Four acetal pieces have to turn as one in a toy's leg gearbox, and this shaft joins them. Distances count from the box's middle plane. A crank sits on each end, from 5.5 to 8.1 mm, in a blind hole with a 0.3 mm lead-in at its mouth; the two must stand exactly opposite each other. Between them a clutch disc's sleeve reaches from -5.5 to 2.9 mm and an eccentric from 2.9 to 5.5 mm. The cranks' hubs are 4.8 mm outside and run in the box as journals, so the shaft itself needs no bearing. It turns at 94 rpm and carries up to 30 mN m, at worst all through one crank. Hand assembly must not be able to set the cranks wrongly. The toy sells 100,000 a year.

Angle is the real task here. One flat along the whole length sets all four pieces at once, and nobody has to line anything up.

The diameter follows from the pressure of that flat on acetal, not from the steel. On a 3 mm bar a flat 1 mm from the axis is 2.24 mm wide. A crank's seat is 2.6 mm long, but the hole's lead-in and the shaft's point leave 2.1 mm that bears across the full flat. With 30 mN m on that, the edge pressure is 3 x 30 / (2.1 x 1.12²) = 34 MPa. A 2 mm bar of the same shape would reach 77 MPa, and acetal yields at 60 to 70 MPa. A thicker bar would thin the cranks' hubs, which have 0.9 mm of wall left.

The length is 16.2 mm, so the shaft fills the blind holes of both cranks. It is cut from C10C wire and pointed by 0.2 mm at both ends, the flat is trimmed in the same header, and it is nickel plated.

CAD program (FreeCAD, mm):

```python
"""Crankshaft. Its one flat sets the cranks opposite each other. It bottoms in the right crank; clutch, eccentric and left crank each butt on the piece before."""

import FreeCAD as App
import Part
from FreeCAD import Vector

POINT = 0.2
BAR_D, BAR_FLAT, BAR_END = 3, 1, 8.1                    # the crankshaft; its flat and its ends from the middle


def keyed(round_part, y0, y1, flat, angle=180):
    """A bar or hole along y, less a flat that faces this angle."""
    waste = Part.makeBox(4 - flat, y1 - y0, 8, Vector(flat, y0, -4))
    return round_part.cut(waste.rotated(Vector(0, 0, 0), Vector(0, 1, 0), -angle))


def wire_shaft(d, long):
    """A round bar along z, cut from steel wire and pointed at both ends."""
    piece = Part.makeCylinder(d / 2, long)
    return piece.makeChamfer(POINT, [e for e in piece.Edges if isinstance(e.Curve, Part.Circle)])


shaft = wire_shaft(BAR_D, 2 * BAR_END)
shaft = shaft.rotated(Vector(0, 0, 0), Vector(1, 0, 0), -90).translated(Vector(0, -BAR_END, 0))
bar = keyed(shaft, -BAR_END, BAR_END, BAR_FLAT)

result = bar
Part.show(result)
```
